Under each rotor arm of a spraying multirotor, supply wires leave the tube on their way to a motor controller. They need a cover against spray, stones and rotor wash. The dealer may later add a sensor cable of up to 12 mm beside them, drawn in from the body end.

All distances are from the rotor axis, along the arm.

- Arm: round aluminium tube, 135 mm diameter, not to be drilled further.
- Wires leave through a 25 mm hole at 790 mm, with a rubber grommet 33 mm across. They are two of 6 mm, a thin earth wire and a signal cable.
- The controller's housing begins at 660 mm. Leave at least 50 mm before it for the wires to turn.
- The arm enters its socket at 1,305 mm. From there on, the lug of a clamp, 30 mm wide, hangs 38.5 mm below the tube. Cover as much of the length up to there as you can, but leave room to feed in a cable.
- 48 a year.

A channel with two brims, bent from sheet, covers the wires and needs no holes in the arm. I choose 1 mm 5052, which bends without cracking at a 1.5 mm inside radius. It is cut by laser, then the brims are bent first and the crown last.

The duct runs from 745 to 1,280 mm. That leaves 85 mm before the controller's housing and 25 mm at the socket for drawing in a cable. The clamp's lug stands across that end, so the cable comes up from under it; one of 12 mm passes the gap with a bend of 50 mm radius, about four times its diameter.

Inside, it is about 31 mm wide at the crown and 23.5 mm deep from the tube, which is room enough for the wires and one more cable.

The brims are 12 mm wide and tilted 21°, so that each lies tangent to the round tube. At its edges a flat brim stands off by only 6² / (2 × 67.5) = 0.27 mm, which adhesive fills. Both ends stay open for the cables.

The part in build123d (millimetres):

```python
"""Feed duct, drawn crown up; on the arm it hangs crown down. The arm's axis is z, and z = 0 is the duct's middle, 1,012.5 mm from the rotor axis."""

from build123d import *

ARM_D = 135
DUCTS, DUCT_W, DUCT_H, DUCT_T, DUCT_FLANGE, DUCT_SEAT = {"Lead duct": (190, 460), "Feed duct": (745, 1280)}, 32, 24, 1, 12, 21  # ends; the seat is an angle on the tube
SIDES = (1, -1)


def outline(points, plane=Plane.XY):
    """Sketch of a closed polygon of (u, v) or (u, v, corner radius)."""
    with BuildSketch(plane) as sketch:
        with BuildLine():
            Polyline(*[p[:2] for p in points], close=True)
        make_face()
        for u, v, radius in [p for p in points if len(p) == 3]:
            fillet(sketch.vertices().sort_by_distance((u, v, 0))[0], radius)
    return sketch.sketch


def both_halves(half):
    """A right half outline, completed by its mirror image."""
    return half + [(-p[0], *p[1:]) for p in reversed(half) if p[0]]


def folded(line, thickness, width, radii=None):
    """A bent strip along a centre line in XY, width along z."""
    points = [Vector(*p) for p in line]
    ways = [(b - a).normalized() for a, b in zip(points, points[1:])]
    flanks = []
    for side in SIDES:
        flank = []
        for k, point in enumerate(points):
            before, after = ways[max(k - 1, 0)], ways[min(k, len(ways) - 1)]
            corner = point + Vector(0, 0, side).cross(before + after) * (thickness / 2 / (1 + before.dot(after)))
            if 0 < k < len(ways):
                outside = side * before.cross(after).Z < 0
                flank.append((corner.X, corner.Y, (radii[k - 1] if radii else BEND_RADIUS * thickness) + thickness * outside))
            else:
                flank.append((corner.X, corner.Y))
        flanks.append(flank)
    with BuildPart() as strip:
        extrude(outline(flanks[0] + flanks[1][::-1]), width / 2, both=True)
    return strip.part


def point(place, x=0, y=0, z=0):
    return (place * Pos(x, y, z)).position


BEND_RADIUS = 1.5  # inside, in thicknesses
DUCT_FEET = [point(Rot(0, 0, -DUCT_SEAT), side * DUCT_FLANGE / 2, (ARM_D + DUCT_T) / 2) for side in SIDES]
DUCT_LINE = both_halves([*[(foot.X, foot.Y) for foot in DUCT_FEET], (DUCT_W / 2, ARM_D / 2 + DUCT_H)])
name = "Feed duct"

start, end = DUCTS[name]

result = folded(DUCT_LINE, DUCT_T, end - start)
```
